Patients rest a bare calf for an hour at a time in the plastic cradle of a leg trainer, and this part lies between skin and cradle. The cradle is a U-shaped trough 180 mm long and 144 mm wide inside, with 56 mm inside corner radii and walls that end 88 mm above its floor, their upper corners rounded to 28 mm. Measured from its foot end, straps 28 mm wide come in through slots in both walls at 72 and 118 mm. The slots run from 59 to 69 mm above the floor, and the straps rise from there over the shin. Two screws stand in the floor on the centre line at 40 and 95 mm, with 12 mm washers and heads 3.2 mm high in all. The leg weighs up to 15 kg. The surface is wiped after each patient, and 1,500 are needed yearly.

The screw heads set the least thickness. With 8 mm of foam their tops lie 4.8 mm below the skin, and 13 mm holes let the foam sit flat round the washers. That still leaves 128 mm of width for the calf.

Closed-cell EVA doesn't soak up what it is wiped with. A flat blank is cut on a steel-rule die, shaped warm over a form and glued into the trough, which needs no mould.

The liner stands 2 mm proud of the cradle at both ends and along the top of the walls, so that the leg meets foam before a plastic edge. Its corners are rounded to 30 mm. The strap openings are 31 × 14 mm and sit higher than the cradle's own slots, because the straps already climb as they pass through the foam.

The model, in FreeCAD:

```python
"""Calf liner, as it lies in the cradle.

x runs from foot to knee, with the cradle's foot end at x = -395; y runs across from the centre line; z runs up, with the cradle's floor at z = 4.
"""

import math
import FreeCAD as App
import Part
from FreeCAD import Vector

CRADLE_SCREWS = (-355, -300)
STRAP_W = 28
CRADLE_X, CRADLE_HALF, CRADLE_R, CRADLE_H, CRADLE_T, CRADLE_CORNER = (-395, -215), 76, 60, 92, 4, 28
SHIN_STRAPS, STRAP_EXIT = (-323, -277), 66
LINER_T = 8


def trough(x, half, floor, top, r):
    """Edges of a U across x, from its left top to its right top, with corners of radius r."""
    y, z = half - r, floor + r
    d = r * math.sqrt(0.5)
    left_top, left = Vector(x, -half, top), Vector(x, -half, z)
    right_top, right = Vector(x, half, top), Vector(x, half, z)
    floor_left, floor_right = Vector(x, -y, floor), Vector(x, y, floor)
    return [
        Part.LineSegment(left_top, left).toShape(),
        Part.Arc(left, Vector(x, -y - d, z - d), floor_left).toShape(),
        Part.LineSegment(floor_left, floor_right).toShape(),
        Part.Arc(floor_right, Vector(x, y + d, z - d), right).toShape(),
        Part.LineSegment(right, right_top).toShape(),
    ]


def thickness_edges(part, t):
    return [e for e in part.Edges if abs(e.Length - t) < 1e-4]


inset = CRADLE_T
t = LINER_T
top = CRADLE_H + 2
x0 = CRADLE_X[0] - 2
x1 = CRADLE_X[1] + 2
corner = CRADLE_CORNER + 2
slots = (STRAP_EXIT + 1, STRAP_EXIT + 15)
hole = 13

half, r = CRADLE_HALF - inset, CRADLE_R - inset - t

outer = trough(x0, half, inset, top, r + t)
inner = trough(x0, half - t, inset + t, top, r)
right_rim = Part.LineSegment(Vector(x0, half, top), Vector(x0, half - t, top)).toShape()
left_rim = Part.LineSegment(Vector(x0, -half + t, top), Vector(x0, -half, top)).toShape()
section = Part.Wire(outer + [right_rim] + inner[::-1] + [left_rim])
shell = Part.Face(section).extrude(Vector(x1 - x0, 0, 0))
shell = shell.makeFillet(corner, thickness_edges(shell, t))

cutters = []
for x in SHIN_STRAPS:
    width = STRAP_W + 3
    slot = Part.makeBox(width, 2 * half + 2, slots[1] - slots[0], Vector(x - width / 2, -half - 1, slots[0]))
    cutters.append(slot.makeFillet(1.5, [e for e in slot.Edges if e.BoundBox.YLength > half]))
for x in CRADLE_SCREWS:
    cutters.append(Part.makeCylinder(hole / 2, t + 2, Vector(x, 0, inset - 1)))

for cutter in cutters:
    shell = shell.cut(cutter)

result = shell
Part.show(result)
```
